One short axle on a shear's frame does two jobs. It guides a torsion spring, 30 mm inside when free and 29 when wound, whose coils fill the first 48 mm in front of the frame plate and push sideways with up to 360 N. It also carries an M12 threaded stem, square to the axle, 55 mm in front of the plate, which presses the work down with about 1.3 kN. The user swings the stem through some 270° and expects it to stay at any angle. The plate is 25 mm thick with an 18 mm hole, and 30 mm is free behind it. It gets handled daily in damp shops, and we need 3,000 a year.

To stay where it is left, the axle needs steady friction. A 28 mm barrel forms a shoulder on the plate's face, and a nut on a disc spring behind pulls it tight. The 17.95 mm shank ends 2 mm inside the plate, so the nut clamps the plate and not the shank. M12 thread, 24 mm long, takes a wide washer, the disc spring and the nut.

The barrel is 45 mm long and guides the coils with 1 mm to spare when they are wound. In front it steps down to 22 mm, out to 66 from the plate. The M12 cross thread there is 22 mm long, with 5 mm of wall beside it and at the end.

The worst bending is at the shank: 1,300 × 55/568 = 126 MPa, which C45 carries without hardening. It is turned from 28 mm bar, cross-drilled and tapped, then chrome plated against rust and hands.

The model, in OpenSCAD:

```openscad
// Post.

$fn = 96;

ARM_T = 25;
RUN_FIT = 0.05;
SHORT = 2;
END_CHAMFER = 1;
LEAD_IN = 0.3;
POST_D = 22;
POST_L = 66;
BARREL_D = 28;
BARREL_L = 45;
STEM_OUT = 55;
POST_BORE = 18;
POST_M = 12;
POST_SHANK = [[POST_BORE - RUN_FIT, ARM_T - SHORT], [POST_M, 24]]; // [diameter, length]
STEM_M = 12;

// Half section of the shank, from its end up to z = 0
function shank(steps) =
    let (
        journal_r = steps[0][0] / 2,
        journal_l = steps[0][1],
        thread_r = steps[1][0] / 2,
        end = -journal_l - steps[1][1]
    )
    [
        [0, end],
        [thread_r - END_CHAMFER, end],
        [thread_r, end + END_CHAMFER],
        [thread_r, -journal_l],
        [journal_r - LEAD_IN, -journal_l],
        [journal_r, -journal_l + LEAD_IN],
        [journal_r, 0]
    ];

// Half section of the barrel and the post above it
barrel = [[BARREL_D / 2, 0], [BARREL_D / 2, BARREL_L]];
post = [
    [POST_D / 2, BARREL_L],
    [POST_D / 2, POST_L - END_CHAMFER],
    [POST_D / 2 - END_CHAMFER, POST_L],
    [0, POST_L]
];

module stem_hole() {
    translate([0, 0, STEM_OUT])
        rotate([90, 0, 0])
            cylinder(d = STEM_M, h = 2 * POST_D, center = true);
}

difference() {
    rotate_extrude()
        polygon(concat(shank(POST_SHANK), barrel, post));
    stem_hole();
}
```
